The bottom shell of a bench balance closes the works from below and holds up the back. Datum: bench level under the pan's middle; y runs rearward, sizes in mm.

- Carry a chassis with its underside at z = 13. It is 198 wide and runs from y = -165 to 108, with rear corners of R 38. M4 screws, heads 7 across and 4 high, enter from below at (±90, -112) and (±90, 12).
- Form a fixed rest at (0, 96) between bench and chassis. Worst load 347 N: a 300 N push plus the balance's 47 N.
- Pass 8 mm foot stems at (±90.5, -155) and (±90.5, 96). Their 30 mm wheels rise to z = 10 in front, 11.5 behind.
- Close the housing's arched rim, about 213 wide inside: z = 33.5 at y = -169, 47.5 at -87, 29 at 36, 20 at 77. Spills running down it stay outside. Its inner face lies at y = -199.5 in front, bowed to R 465, and at 113 behind, with corners of R 43. A socket notch 122 wide breaks it in the middle of the back; a plate with its outer face at y = 111 fills the notch down to z = 16.
- Give a hook 16 mm of access at (0, 27).
- Wiped with water or 70 % ethanol.
- 4,000 a year.

One shell has to close the arch, seat the chassis and stand on the bench. At 4,000 a year that is an injection moulding, in PBT-GF30, which withstands water and ethanol. Its general wall is 2.5 mm.

- **Rest:** a cup 14 mm across runs straight from bench to chassis, so its load does not bend the floor. It is cored to walls of about 2 mm, to avoid a thick lump. At its top, 347 N / 77 mm² = 4.5 MPa.
- **Screws:** 8.5 mm counterbores end at z = 10.5. That leaves 2.5 mm of plastic under the chassis, and the heads lie 2 mm inside the underside, which is at z = 4.5.
- **Feet:** the underside steps up to z = 10 over the front wheels. The rear wheels get pockets 32 mm across, up to z = 11.5. Their roofs are only 1.4 mm thick, because the chassis lies at 13.
- **Rim:** it stands 2 mm up inside the housing's edge, so drops fall off outside the joint. In the socket notch it ends about 1 mm below the plate. Drops off the notch's upper edge, at y = 112 and beyond, fall behind the rim, whose outer face is at 111.3. But water that runs down the plate itself, at y = 111, lands on the rim's top and can creep in through the gap: here the rim as drawn misses the need. A strip of closed-cell silicone foam, 2 mm thick, must be stuck on the rim's top along the plate, which then squeezes it to about 1 mm.

The model, in FreeCAD:

```python
"""Base."""

import math
import FreeCAD as App
import Part
from FreeCAD import Vector

DRAFT = 1
M4_CLEAR = 4.5


def both(x, y):
    return [(-x, y), (x, y)]


DECK = 77
WIDTH, FRONT, REAR, WALL = 219, -202, 115, 2.5
INSIDE_R = WALL / 2  # in the hollow's corners
FRONT_R = 468
END_LEAN = 2
REAR_R, REAR_FLAT = 45, 150
ROWS = [(-210, 21.5, 100.5, 62), (-169, 33.5, 102.5, 70.5), (-128, 43.5, 104.5, 76), (-87, 47.5, 105, 77.5), (-46, 45.5, 104.5, 75),
        (-5, 38.5, 103.5, 71), (36, 29, 102.5, 67), (77, 20, 101.5, 63), (118, 11.5, 100.5, 59)]
BASE_Z, BASE_HALF, BASE_TOP_HALF, BASE_LAP, BASE_INSET = 4.5, 103, 106, 2, 4.2
CHIN_Y, CHIN_Z, STEP_Y = -180, 10, (-131, -121)
PILLARS = both(90, -112) + both(90, 12)
COUNTERBORE = 8.5
PORT_D = 16  # for weighing below the balance
FOOT_D = 30
FOOT_THREAD = 8
FEET = both(90.5, -155) + both(90.5, 96)
REAR_SEAT, REST_D = 11.5, 14  # the rear feet screw in to this height; a fixed rest between them then carries the back
REST = (0, FEET[2][1])
POCKET_ROOF = 1.4  # over the rear feet
CELL_Y = 5
RECEIVER = -29
RECEIVER_BACK = -15
LOAD_Y = (RECEIVER + RECEIVER_BACK) / 2
CHASSIS_Z = 13
HOOK_Y = CELL_Y - LOAD_Y


def mirrored(half):
    return half + [(-x, *rest) for x, *rest in reversed(half)]


def peg(place, d, root, tip, draft=DRAFT):
    """A drafted boss or core pin between two heights, d across at its tip."""
    x, y = place
    radii = (d / 2 + abs(tip - root) * math.tan(math.radians(draft)), d / 2)
    low, high = radii if tip > root else radii[::-1]
    cone = Part.makeCone(low, high, abs(tip - root), Vector(x, y, min(root, tip)))
    if x < 0:  # the seam faces the outside of the part
        cone.rotate(Vector(x, y, 0), Vector(0, 0, 1), 180)
    return cone


def rod(place, d, z0, z1):
    return Part.makeCylinder(d / 2, z1 - z0, Vector(*place, z0))


def ridges(part):
    """The edges at which a solid has an outside corner; shallow creases don't count."""
    found = []
    for edge in part.Edges:
        middle = edge.valueAt((edge.FirstParameter + edge.LastParameter) / 2)
        faces = [face for face in part.Faces if any(edge.isSame(e) for e in face.Edges)]
        normals = [face.normalAt(*face.Surface.parameter(middle)) for face in faces]
        turn = normals[0] - normals[-1]
        if turn.Length > 0.4 and not part.isInside(middle + turn * 0.1, 1e-6, True):
            found.append(edge)
    return found


def rounded(hollow, skip_z=math.inf):
    """A shell's hollow with its corners rounded, but for those at one height."""
    return hollow.makeFillet(INSIDE_R, [e for e in ridges(hollow) if abs(e.CenterOfMass.z - skip_z) > 0.01])


def below_rim(lift=0):
    """All that lies under the housing's arched rim."""
    points = [Vector(-200, y, z + lift) for y, z, _, _ in ROWS]
    arch = Part.BSplineCurve()
    arch.interpolate(points)
    start, end = points[0], points[-1]
    rest = Part.makePolygon([end, Vector(-200, 200, end.z), Vector(-200, 200, -60),
                             Vector(-200, -300, -60), Vector(-200, -300, start.z), start])
    return Part.Face(Part.Wire([arch.toShape()] + rest.Edges)).extrude(Vector(400, 0, 0))


def plan(inset, z):
    """The rounded back at one height, seen from above; the sides and the front are left long."""
    r = REAR_R - inset + z * math.tan(math.radians(END_LEAN))
    x, y, front = REAR_FLAT / 2, REAR - REAR_R, REAR - REAR_R - 400
    k = r * math.sqrt(0.5)
    right = Part.Arc(Vector(x + r, y, z), Vector(x + k, y + k, z), Vector(x, y + r, z))
    left = Part.Arc(Vector(-x, y + r, z), Vector(-x - k, y + k, z), Vector(-x - r, y, z))
    return Part.Wire([
        Part.LineSegment(Vector(x + r, front, z), Vector(x + r, y, z)).toShape(),
        right.toShape(),
        Part.LineSegment(Vector(x, y + r, z), Vector(-x, y + r, z)).toShape(),
        left.toShape(),
        Part.LineSegment(Vector(-x - r, y, z), Vector(-x - r, front, z)).toShape(),
        Part.LineSegment(Vector(-x - r, front, z), Vector(x + r, front, z)).toShape(),
    ])


def base_body(inset):
    """The base as a solid, this far under its skin; it runs on above the rim."""
    floor, ramp = BASE_Z + inset, inset / 4
    sections = []
    for y, rim, _, _ in ROWS:
        lean, top = (BASE_TOP_HALF - BASE_HALF) / (rim + BASE_LAP - BASE_Z), rim + BASE_LAP + 2 + inset
        points = mirrored([(BASE_HALF - inset + lean * (z - BASE_Z), z) for z in (0, top)])
        sections.append(Part.makePolygon([Vector(x, y, z) for x, z in points + points[:1]]))
    body = Part.makeLoft(sections, True, False, False, 8)

    # The rounded back and the bowed front lean outwards
    end_inset = BASE_INSET + inset
    body = body.common(Part.makeLoft([plan(end_inset, 0), plan(end_inset, DECK)], True, True))
    bow = FRONT_R - end_inset
    centre = Vector(0, FRONT + FRONT_R, 0)
    body = body.common(Part.makeCone(bow, bow + DECK * math.tan(math.radians(END_LEAN)), DECK, centre))

    # The underside steps up over the front feet, and the chin slopes out at 45 degrees
    step_y, step_z = STEP_Y[0] + ramp, CHIN_Z + inset
    side = [(-220, step_z), (step_y, step_z), (STEP_Y[1] + ramp, floor), (130, floor), (130, DECK), (-220, DECK)]
    side = Part.makePolygon([Vector(-WIDTH, y, z) for y, z in side + side[:1]])
    underside = Part.Face(side).extrude(Vector(2 * WIDTH, 0, 0))
    step = [e for e in underside.Edges
            if abs(e.CenterOfMass.y - step_y) < 0.01 and abs(e.CenterOfMass.z - step_z) < 0.01]
    body = body.common(underside.makeFillet(10 + inset, step))
    chin = FRONT + FRONT_R - CHIN_Y - CHIN_Z - inset * math.sqrt(2)
    body = body.common(Part.makeCone(chin, chin + DECK, DECK, centre))

    pockets = [peg(p, FOOT_D + 2 + 1.6 * inset, 0, REAR_SEAT + POCKET_ROOF * inset / WALL, 15) for p in FEET[2:]]
    pockets += [peg(p, COUNTERBORE + 1.8 * inset, 0, CHASSIS_Z - WALL + inset) for p in PILLARS]
    return body.cut(pockets).Solids[0]


base = base_body(0)
base = base.cut(rounded(base_body(WALL), skip_z=REAR_SEAT + POCKET_ROOF))  # the chassis's edge needs the corners on the pockets' roofs
base = base.common(below_rim(BASE_LAP))

# The rest is a cup that reaches from the bench to the chassis
base = base.fuse([peg(REST, REST_D, BASE_Z + 1, 0, 3), peg(REST, REST_D, BASE_Z + 1, CHASSIS_Z)])
base = base.cut(peg(REST, REST_D - 4.5, CHASSIS_Z, WALL))

holes = []
for d, places in ((M4_CLEAR, PILLARS), (FOOT_THREAD + 1, FEET), (PORT_D, [(0, HOOK_Y)])):
    holes += [rod(p, d, 0, CHASSIS_Z + 0.1) for p in places]

result = base.cut(holes)
Part.show(result)
```
